Low down at the back of a camper cupboard, two 15 mm uprights 539 mm apart need tying together, and 10 kg of stores must be kept off the van's wall at 1 g. The part may lie anywhere up to 30 mm from the wall and 150 mm from the floor. Behind one upright, 19.5 from the wall, a neighbour's fixings already fill holes 12 deep at 49 and 81 above the floor. The van is damp, and 300 are needed a year.

A strip on edge is enough: 539 x 70 mm, from offcuts of 15 mm birch plywood. With the stores' 98 N at midspan, it bends sideways at 98 x 539 / 4 / (70 x 15² / 6) = 5 MPa.

Each end has a cam to pull the upright tight and a dowel below it to take the shear, 32 mm apart. The rail stands 14 above the floor, which puts the dowel at 33 and the cam's bolt at 65. Each is at least 16 mm from the neighbour's holes at 49 and 81. At the same heights, two 12 mm holes would meet inside a 15 mm upright.

The cam bores are in the face toward the cupboard, so they can be turned with the wall behind.

The part in FreeCAD (millimetres):

```python
"""Cupboard rail.

x runs along the rail, y up from its lower edge, which is 14 above the floor, and z from the cupboard toward the wall.
"""

import FreeCAD as App
import Part
from FreeCAD import Vector

PLY = 15
LENGTH = 2110
OVERHANG = 10
FAR_Y = LENGTH - OVERHANG - PLY
BAY_W = 395  # fridge bay
STEP_Y = FAR_Y - BAY_W - PLY
RAIL_H = 70  # rear rails
CUPBOARD_Y = 1145
CAM_D, CAM_DEPTH, CAM_EDGE = 15, 12, 24
BOLT_HOLE = 8
RAIL_PITCH = 32
DOWEL_D, DOWEL_L, DOWEL_IN = 6, 30, 12
MOUNT = 9
DIVIDER_Y = CUPBOARD_Y - MOUNT - PLY

width = STEP_Y - DIVIDER_Y - PLY
height = RAIL_H

# A cam, reached from inside the cupboard, over a dowel.
cam_y = (height + RAIL_PITCH) / 2
dowel_y = (height - RAIL_PITCH) / 2

X = Vector(1, 0, 0)
cam = Part.makeCylinder(CAM_D / 2, CAM_DEPTH, Vector(CAM_EDGE, cam_y, 0))
bolt = Part.makeCylinder(BOLT_HOLE / 2, CAM_EDGE - 4, Vector(0, cam_y, PLY / 2), X)
dowel = Part.makeCylinder(DOWEL_D / 2, DOWEL_L - DOWEL_IN + 1, Vector(0, dowel_y, PLY / 2), X)

# The joints at both ends of the rail.
rail = Part.makeBox(width, height, PLY)
for hole in (cam, bolt, dowel):
    rail = rail.cut(hole).cut(hole.mirror(Vector(width / 2, 0, 0), X))

result = rail
Part.show(result)
```
